The front wheel of a rubber track sits in a sliding fork and is pushed forward by a coil spring. This part closes the fork and takes the spring's thrust. The fork's two legs are 80 mm high, centred on the wheel's axle, and stand 134 mm apart. The spring is 105 mm across, of 21 mm wire, and its axis lies 15 mm above the axle's height; it pushes with 14.3 kN as fitted and 19.6 kN after 11 mm of recoil. An M20 rod along the same axis passes through and is held by a nut on the far side. The frame round the fork leaves 96 mm above the axle's height. We build 120 a year, for mud and grit.

What matters is to carry a ring of thrust across to two legs. A plate does this without any machining beyond the laser, so I cut it from 20 mm S355.

A rectangle fills the 134 mm between the legs. It is 78 mm high, 1 mm short of them at each edge. The spring sits 15 mm off centre and would overhang that rectangle, so a disc of the spring's own 105 mm is merged into the outline. The top then lies 67.5 mm above the axle, well within the 96 available.

Each half of the spring's ring acts about 27 mm from the middle, 40 mm from a leg. With 9.8 kN a side the moment is 0.39 kNm, and across the 21 mm rod hole it gives about 70 MPa. That is low for S355, which suits a part that is knocked again and again.

CAD program (FreeCAD, mm):

```python
"""Yoke back."""

import FreeCAD as App
import Part
from FreeCAD import Vector

AXLE_Z = 200
BEAM_IN = 160
YOKE_T = 12
YOKE_H = 80
YOKE_BACK = 20
YOKE_IN = BEAM_IN - 2 * YOKE_T - 2
SPRING_D = 105
SPRING_Z = AXLE_Z + 15

spring_at = Vector(0, SPRING_Z - AXLE_Z, 0)

back = Part.makeBox(YOKE_IN, YOKE_H - 2, YOKE_BACK,
                    Vector(-YOKE_IN / 2, -(YOKE_H - 2) / 2, 0))
back = back.fuse(Part.makeCylinder(SPRING_D / 2, YOKE_BACK, spring_at)).removeSplitter()
back = back.cut(Part.makeCylinder(21 / 2, YOKE_BACK, spring_at))

result = back
Part.show(result)
```
